In a 400 A, 600 V busway plug this conductor joins the centre phase's stab to its switch jaw, and it stays live when the switch is off. With the jaw's centre on the insulating base's seat as datum, the jaw bolts underneath on holes 22 mm apart front to back; two M6 screws, 25 mm apart across, hold the conductor to the base 33 mm behind; and the stab's fingers clamp an upright 6.35 mm thick tab on holes 22 mm apart vertically, 142 mm behind and 47 mm below. From 153 mm behind, a moulded sleeve offers a 43 mm high finger slot with grooves 7.5 mm wide and 51 mm high overall; the outer phases come down 46 mm to each side from 118 mm behind, need 25.4 mm of air and pull with 10.9 N/mm at the 50 kA peak. Allow 3.5 A/mm² at 40 °C; 1,000 a year.

The jaw needs a flat bar and the stab an upright one. I cut the shape from 6.35 mm half-hard copper so that it steps to one side, then fold it down with a single 90 degree bend. The 8 mm inside radius is more than the thickness, which keeps the bend from cracking.

The fold ends 98 mm behind the jaw, 20 mm ahead of where the outer phases come down. That leaves about 26 mm of air to them.

The flat is 38 mm wide. Between the two tapped M6 holes and its edges, 26 x 6.35 = 165 mm² remains, or 2.4 A/mm². The corner into the fold is about as narrow.

The tab is 50 mm high, so some 3.5 mm at each edge stands in the sleeve's grooves beyond the finger slot. It runs 22 mm into them, and the moulding braces it against the sideways pull of a fault. Epoxy covers everything but the joints, because this bar is always live.

The model, in OpenSCAD:

```openscad
// Middle line bar, in the plug's coordinates: x across, y to the back, z up.
// The brief's datum, the jaw's centre on the base's seat, is at (0, JAW_Y, BASE_Z) = (0, 350, 431).

$fn = 96;
eps = 0.1;

T = 2;
BACK = 466;
TOP = 475;
CEILING = TOP - T;
CLEAR = 6.6;
BAR_W = 38;
BAR_T = 6.35;  // as thick as the bus bars and the UL 248-12 Class R fuse blades
BAR_R = 8;
CLIP_W = 44;
CLIP_BOLTS = [-11, 11];
BAR_BOLTS = [-12.5, 12.5];
STAND = 42;
BASE_Z = CEILING - STAND;
PIVOT_Y = 235;
SPAN = 115;
JAW_Y = PIVOT_Y + SPAN;
LINE_BOLT_Y = 383;
RISER_W = 32;
STAB_Y = BACK + 26;
STAB_Z = 384;
TAB_W = 50;

way = -1;
pole = 0;
stab = 0;
riser = 416;

x = way * stab;
z = BASE_Z - BAR_T / 2;
w = BAR_W / 2;
start = JAW_Y - CLIP_W / 2;
plan = [
    [pole - w, start], [-19, 400], [15, 416],
    [stab + 15, riser + RISER_W], [stab + 27, riser + RISER_W],
    [42, 420], [42, 404], [19, 384], [pole + w, start]
];

function arc(c, r, from, to, steps = $fn / 4) =
    [for (i = [0 : steps])
        let (a = from + (to - from) * i / steps)
        c + r * [cos(a), sin(a)]];

// Section of a sheet that runs level from x = end to x = 0, then bends down to the height low.
module bent(end, level, low, t, r) {
    c = [-r - t / 2, level - r - t / 2];
    polygon(concat(
        [[t / 2, low]],
        arc(c, r + t, 0, 90),
        [[end, level + t / 2], [end, level - t / 2]],
        arc(c, r, 90, 0),
        [[-t / 2, low]]
    ));
}

// Holes through a sheet of thickness t that lies on the XY plane.
module holes(points, d, t) {
    for (p = points)
        translate([p[0], p[1], -eps])
            cylinder(d = d, h = t + 2 * eps);
}

difference() {
    union() {
        translate([0, 0, BASE_Z - BAR_T])
            linear_extrude(BAR_T)
                polygon([for (p = plan) [way * p[0], p[1]]]);

        translate([x, riser + RISER_W, 0])
            rotate([90, 0, 0])
                linear_extrude(RISER_W)
                    bent(way * 20, z, STAB_Z, BAR_T, BAR_R);

        translate([x - BAR_T / 2, riser, STAB_Z - TAB_W / 2])
            cube([BAR_T, STAB_Y + 33 - riser, TAB_W]);
    }

    translate([0, 0, BASE_Z - BAR_T]) {
        holes([for (v = CLIP_BOLTS) [way * pole, JAW_Y + v]], CLEAR, BAR_T);
        holes([for (u = BAR_BOLTS) [way * pole + u, LINE_BOLT_Y]], 6, BAR_T);
    }

    translate([x - BAR_T / 2, 0, 0])
        rotate([90, 0, 90])
            holes([for (v = CLIP_BOLTS) [STAB_Y, STAB_Z + v]], CLEAR, BAR_T);
}
```
